The middle segment of a prosthetic index finger links two parallel joints 24 mm apart. At each joint sits a rubber hinge 10 mm wide: a 3.3 mm web ending in a 5.6 mm bulb 5.8 mm from the joint's axis, standing out toward the back only and entering the segment at 6.5° toward the back. The inner joint closes to 90° and the outer to 55°; both must stop at straight. A 1.2 mm cord runs through, 3.6 mm over the line of the axes on the palm side, and may not chafe. With 25 N pushing the fingertip backward, 16 mm beyond the outer axis, the inner hinge pulls with about 125 N. Hinges are to be changed without adhesive, from the side facing the middle finger, whose centre line is 20.7 mm away. The yearly need is 40.

Changing hinges from the side means keyholes open on one flank. Each hinge slides in until the closed flank stops it, past a 0.4 mm bead that keeps its bulb from walking out.

Under 125 N the bulb bears on a jaw 2.3 mm deep and 10 mm wide, at 5.4 MPa. The jaw itself bends, and PETG is weaker between its layers than along them. I therefore print the segment lying on its closed flank, so the layers run along the finger and the pull.

Both ends stop 0.7 mm from their axes. On the palm side they are bevelled by 43° and 40° to make room for closing; on the back they meet the neighbours at straight. The cord's bore is 3 mm, and at each end it curves up round a lip of 2 mm radius. The body is about 17.5 mm wide, which leaves some 3 mm to a finger of like width. A 10 mm hinge can't slide out through that, so the middle finger is first folded into the palm by hand.

CAD program (build123d, mm):

```python
"""Index medial."""

import math
from collections import namedtuple
from build123d import *

CORD_BORE = 3
LIP_RADIUS, LIP_OVER = 2, 15  # the bend is cut so many degrees past the face
LIP_BEND = LIP_RADIUS + CORD_BORE / 2
Hinge = namedtuple("Hinge", "reach web bulb width gap mouth")  # axis to bulb, thickness, diameter, width, axis to the joint's faces, flared depth
INDEX_HINGE = Hinge(5.8, 3.3, 5.6, 10, 0.7, 1.8)  # stiffer, so that the index finger's knuckle is shut before the thumb presses on it
HINGE_ROOT = 0.6  # the radius in which a web runs into its bulb
SEAT_PLAY = 0.1  # a side, round the hinges
MOUTH_FLARE = 32  # a seat's mouth, in which the web bends
CATCH_HIGH, CATCH_LAND, CATCH_RAMP, CATCH_ARC = 0.4, 0.4, 0.8, 150  # a bead in the keyhole's opening: the bulb squeezes past it and then can't walk out
Finger = namedtuple("Finger", "slot along high rise lengths bends girth shoulders side hinge fist")
INDEX = Finger(0, 102.5, -11.5, 9, (40, 24, 23.5), (33, 9), 0.98, (13, 13), -1, INDEX_HINGE, (90, 84, 52))
MEDIAL_FORM = [(0, 8.9, 9, 10), (0.35, 9, 9.3, 10), (0.7, 8.8, 8.9, 9.8), (1.08, 8.3, 7.7, 9.3)]
MEDIAL_FACES = (0, 43), (-12, 40)
FINGER_CORD = (3.5, 3.6, 4)
TONGUE_WIDTH, SHOULDER_HIGH = 14.6, 3
EDGE_ROUND = 0.7
FAR = 40  # how far cutting tools reach past a piece


def tan(degrees):
    return math.tan(math.radians(degrees))


def flow(points, at):
    """A point of the cubic B-spline that starts and ends in the first and last of these control points, which lie at 0, 1, 2 ..."""
    points = [Vector(p) for p in points]
    points = [points[0] * 2 - points[1], *points, points[-1] * 2 - points[-2]]
    k = min(int(at), len(points) - 4)
    t = at - k
    weights = ((1 - t) ** 3, 4 - 6 * t * t + 3 * t ** 3, 4 - 6 * (1 - t) ** 2 + 3 * (1 - t) ** 3, t ** 3)
    return sum((p * w / 6 for p, w in zip(points[k:], weights)), Vector())


def sculpt(rings, steps=3, shaped=list):
    """A loft through smooth closed sections that flow from ring to ring, each as shaped."""
    sections = [shaped([flow(column, k / steps) for column in zip(*rings)]) for k in range(steps * (len(rings) - 1) + 1)]
    return Solid.make_loft([Wire([Edge.make_bspline(s, range(len(s) + 1), 3, periodic=True)]) for s in sections])


def flesh(form, length, girth):
    """The outer body of a segment: full ovals along its axis."""
    oval = [(1.02, -0.51), (1.02, 0.51), (0.51, 1.02), (-0.51, 1.02), (-1.02, 0.51), (-1.02, -0.51), (-0.51, -1.02), (0.51, -1.02)]
    return sculpt([[(share * length, u * half * girth, (pad - back + v * (pad + back)) * girth / 2) for u, v in oval] for share, half, back, pad in form])


def joint_gap(face, gap, way, width=FAR, depth=FAR / 2):
    """What a joint takes from the piece that lies ahead of it (way 1) or behind it (way -1)."""
    lean, bevel = face
    corners = [(gap + tan(lean) * FAR / 2, -FAR / 2), (gap, 0), (gap + tan(bevel) * depth, depth), (-FAR, depth), (-FAR, -FAR / 2)]
    with BuildPart() as cut:
        with BuildSketch(Plane.XZ.offset(width / 2)):
            Polygon(*[(way * x, z) for x, z in corners[::way]], align=None)
        extrude(amount=width, dir=(0, 1, 0))
    return cut.part


def hinge_mouth(hinge):
    """The flared mouths in which a web bends."""
    throat, deep = hinge.web / 2 + SEAT_PLAY, hinge.gap + hinge.mouth
    wide = throat + deep * tan(MOUTH_FLARE)
    return Polygon((deep, -throat), (deep, throat), (0, wide), (-deep, throat), (-deep, -throat), (0, -wide), align=None)


def bulb_end(hinge, play=0, over=0):
    """Half of a hinge, from its axis to its bulb; with play, its seat, and with room over it, its way in."""
    top, radius = hinge.web / 2 + play, hinge.bulb / 2 + play
    root = hinge.reach - math.sqrt(radius ** 2 - (radius - 2 * top) ** 2)
    roof = [(0, top + over), (hinge.reach + radius, top + over), (hinge.reach + radius, top - radius)] if over else [(0, top), (hinge.reach, top)]
    with BuildSketch() as end:
        with BuildLine():
            Polyline((root, -top), (0, -top), *roof)
            ThreePointArc(roof[-1], (hinge.reach, top - 2 * radius), (root, -top))
        make_face()
        fillet(end.vertices().sort_by_distance((root, -top))[0], HINGE_ROOT - play)
    return end.sketch


def keyhole(hinge, side):
    """The seat of a hinge, about its axis: closed on one flank, and open over a catch on the other."""
    end, half = bulb_end(hinge, SEAT_PLAY), hinge.width / 2 + SEAT_PLAY
    seat, neck = hinge.bulb / 2 + 2 * SEAT_PLAY, hinge.bulb / 2 - CATCH_HIGH
    bead = [(seat, half), (seat, half + CATCH_LAND + CATCH_RAMP), (neck, half + CATCH_LAND), (neck, half)]
    with BuildPart() as room:
        with BuildSketch(Plane.XZ.offset(side * half)):
            add([end, end.mirror(Plane.YZ), hinge_mouth(hinge)])
        extrude(amount=half + FAR / 2, dir=(0, side, 0))
        for x in (-hinge.reach, hinge.reach):
            bulb = Pos(x, 0, (hinge.web - hinge.bulb) / 2) * Rot(0, 90 - CATCH_ARC / 2, 0)
            with BuildSketch(bulb):
                Polygon(*[(r, side * y) for r, y in bead[::side]], align=None)
            revolve(axis=Axis(bulb.position, (0, 1, 0)), revolution_arc=CATCH_ARC, mode=Mode.SUBTRACT)
    return room.part


def lip(hinge, bevel, high, way):
    """The centre of the lip over a bore at this height, on the bevel of the piece ahead of a joint (way 1) or behind it (way -1)."""
    return Vector(way * (hinge.gap + (high + LIP_BEND) * tan(bevel)), 0, high + LIP_BEND)


def lip_bend(hinge, bevel, high, way):
    """A bore's middle line round its lip, in the direction of the fingertip."""
    turns = (bevel + LIP_OVER, bevel / 2, 0)[::way]
    return Edge.make_three_point_arc(*(lip(hinge, bevel, high, way) + Vector(0, 0, -LIP_BEND).rotate(Axis.Y, way * turn) for turn in turns))


def bore(*edges):
    """A cord's way along these edges."""
    return Solid.sweep(Face(Wire.make_circle(CORD_BORE / 2, Plane(edges[0] @ 0, z_dir=edges[0] % 0))), Wire(edges))


def joint_rims(piece):
    """The edges in which the joint faces meet the flesh and the cord's bore."""
    flat = piece.faces().filter_by(GeomType.PLANE).edges()
    return [edge for edge in flat if edge.geom_type != GeomType.LINE]


def segment(form, length, girth, faces, hinges, seats, bends, cord, shoulders=()):
    """A segment between two joints."""
    near, far = lip_bend(hinges[0], faces[0][1], cord, 1), Pos(length, 0, 0) * lip_bend(hinges[1], faces[1][1], cord, -1)
    with BuildPart() as piece:
        add(flesh(form, length, girth))
        add(joint_gap(faces[0], hinges[0].gap, 1), mode=Mode.SUBTRACT)
        add(Pos(length, 0, 0) * joint_gap(faces[1], hinges[1].gap, -1), mode=Mode.SUBTRACT)
        add(bore(near, Edge.make_line(near @ 1, far @ 0), far), mode=Mode.SUBTRACT)
        fillet(joint_rims(piece), EDGE_ROUND)
        for flank, radius in zip((1, -1), shoulders):  # hollows in the flanks; this segment has none
            with Locations((0, flank * (TONGUE_WIDTH + FAR) / 2, SHOULDER_HIGH)):
                Cylinder(radius, FAR, rotation=(90, 0, 0), mode=Mode.SUBTRACT)
        add(Rot(0, bends[0] / 2, 0) * seats[0], mode=Mode.SUBTRACT)
        add(Pos(length, 0, 0) * Rot(0, -bends[1] / 2, 0) * seats[1], mode=Mode.SUBTRACT)
    return piece.part


f = INDEX

result = segment(MEDIAL_FORM, f.lengths[1], f.girth, MEDIAL_FACES, [f.hinge] * 2, [keyhole(f.hinge, f.side)] * 2, f.bends, FINGER_CORD[1])
```
